A thumb swings this lever through 90° to tighten or free the lid of a fume extractor, with 30 N at most. With x outward from the wall seat and z up from the pivot, it turns on a 2.5 × 24 pin at x = 7.5, z = 0 and carries a hook on a second such pin at x = 6.5, z = −9, which pulls with 50 N; each pin has a 2.65 knurl, 1.5 long, at one end to grip the lever. It straddles a base with a 1.6 thick plate, guides 20.9 wide and two stop bosses ending at x = 8.9, z = −19.5, and the hook's ears, 1.6 thick and 20.9 wide overall, must swing out past its face. The yearly need is 40,000.

The lever is a channel in glass-filled nylon, 24.5 wide, with 1.6 mm cheeks that clear the base's guides by about 0.35 a side. Each cheek bears 25 N. With its knurled end flush, the 24 mm pin reaches only about 1 mm into the far cheek, and 0.2 of that is its chamfered tip, so it bears there on 2.5 × 0.8 mm, about 12.5 MPa, still little for this nylon. The pins press into plain 2.5 holes, so no clips are needed.

The face is only 17.2 wide. That leaves a slit of about 2 mm beside each cheek, where the hook's ears swing through. Lower down, a sunken web joins face and cheeks and lands on the base's bosses when shut.

The face runs on to z = −28.5 as a tab for the thumb. At 24 mm from the pivot, against a 9 mm throw, the push stays under 50 × 9/24 = 19 N. The cheeks end at z = 5.9, so at 90° their tops meet the base's plate and stop the lever. The mould parts behind the face, and side pins form the four holes.

CAD program (CadQuery, mm):

```python
"""Latch lever."""

import math
import cadquery as cq

WALL = 2
DRAFT = 1
BODY_H = 79
LATCH_W, LATCH_T = 24.5, 1.6
LEVER_PIVOT, HOOK_PIVOT = (7.5, 0), (6.5, -9)  # shut, the hook's pin is 15 degrees past centre
PIN_D = 2.5
LEVER_OUT, LEVER_FOOT, LEVER_SEAM, WEB_L, GRIP_W, GRIP_L = 11.3, -24, -5.5, 9, 17.2, 4.5
LEVER_TOP = LEVER_PIVOT[0] - LATCH_T  # meets the base when the lever is open
LEVER_STOP = 8.9
HOOK_SEAM = HOOK_PIVOT[1] + LEVER_OUT - HOOK_PIVOT[0]  # meets the lever when the hook is swung out


def cheeks(width, thickness, root, tip):
    """Two upright walls of a latch piece, drafted from x = root to x = tip."""
    outer, inner = width / 2, width / 2 - thickness
    slope = abs(tip - root) * math.tan(math.radians(DRAFT))
    return (
        cq.Workplane("XY")
        .polyline([(root, inner), (root, outer), (tip, outer - slope), (tip, inner + slope)])
        .close()
        .extrude(BODY_H / 2, both=True)
        .mirror("XZ", union=True)
    )


back, web_foot = LATCH_T + 0.4, LEVER_FOOT + 0.3
side = (
    cq.Workplane("XZ")
    .polyline([
        (back, LEVER_FOOT + 1.5), (LEVER_OUT / 2, LEVER_FOOT + 0.2), (LEVER_OUT, LEVER_FOOT), (LEVER_OUT, LEVER_SEAM),
        (LEVER_OUT - 1.1, HOOK_SEAM), (LEVER_OUT, LEVER_TOP), (back, LEVER_TOP),
    ])
    .close()
    .extrude(LATCH_W, both=True)
    .edges(cq.selectors.NearestToPointSelector((back, 0, LEVER_TOP)))
    .fillet(LEVER_PIVOT[0] - back)
    .edges(cq.selectors.NearestToPointSelector((LEVER_OUT / 2, 0, LEVER_FOOT + 0.2)))
    .fillet(12)
)
lever = side.intersect(cheeks(LATCH_W, LATCH_T, LEVER_OUT, 0))

grip = (
    cq.Workplane("YZ", origin=(LEVER_OUT - LATCH_T, 0, LEVER_FOOT - GRIP_L))
    .box(GRIP_W, LEVER_SEAM - LEVER_FOOT + GRIP_L, LATCH_T, centered=(True, False, False))
    .edges("|X")
    .fillet(0.6)
)

# A sunken web backs the face and joins it to the cheeks; above it the hook's ears swing through the slits.
web_plane = cq.Workplane("YZ", origin=(LEVER_STOP, 0, web_foot))
web = (
    web_plane.box(GRIP_W, LEVER_SEAM - web_foot, WALL, centered=(True, False, False))
    .edges("|X")
    .fillet(0.6)
    .union(web_plane.box(LATCH_W - LATCH_T, WEB_L, WALL, centered=(True, False, False)))
)

pins = (
    cq.Workplane("XZ")
    .pushPoints([LEVER_PIVOT, HOOK_PIVOT])
    .circle(PIN_D / 2)
    .extrude(LATCH_W, both=True)
)

result = lever.union(web).union(grip).cut(pins)
```
